A cart measures its travel with a toothed disc on the rear axle and an M8 inductive switch. This part holds the switch under the cart's floor.

- Switch axis: parallel to the axle and 28 mm above the axle's centre.
- Floor underside: 83.3 mm above the axle's centre.
- The switch is 40 mm long, threaded all along, and held by two nuts 4 mm thick. Its face stands 1 mm from the disc; the holder's disc-side face is 25 mm behind the switch's face.
- The axle below is 20 mm thick and turns.
- A knock of 50 N on the switch must not bend the holder.
- Water, crop chemicals and mud from the path.

Sixty are needed a year.

The switch hangs 55.3 mm below the floor, so a plain flat tab does the job. It is laser cut from 5 mm 304 and welded by its top edge; no fold is needed.

The tab is 20 mm wide with a round lower end about the 8.5 mm hole. That end stays 8 mm clear of the axle and still backs the switch's nuts.

A 50 N knock at the hole gives 50 × 55.3 = 2.8 N m at the root. With a section modulus of 20 × 5² / 6 = 83 mm³ that is 33 MPa, so the tab springs back and the 1 mm gap stays set.

The hole is round, not slotted: its height is fixed by the disc, and the gap is set with the nuts.

The part in build123d (millimetres):

```python
"""Counter bracket. The hole's centre is the origin, 28 above the axle's; y points down, so the welded edge lies at y = -55.3. The disc-side face is z = 0."""

from build123d import *

WHEEL_D = 180
AXLE_Z = WHEEL_D / 2
BLOCK_H = 33.3
PAD_H = 20
RAIL = 30
RAIL_UNDER = AXLE_Z + BLOCK_H + PAD_H
DECK_T = 3
DECK_Z = RAIL_UNDER + RAIL + DECK_T
FEELER_T = 5
COUNT_R = 28
COUNT_BRACKET_W = 20
M8_HOLE = 8.5
reach = DECK_Z - DECK_T - AXLE_Z - COUNT_R
hole = M8_HOLE
thickness = FEELER_T
width = COUNT_BRACKET_W

with BuildPart() as tab:
    with BuildSketch():
        Circle(width / 2)
        Rectangle(width, reach, align=(Align.CENTER, Align.MAX))
    extrude(amount=thickness)
    if hole:
        Hole(hole / 2)

result = tab.part
```
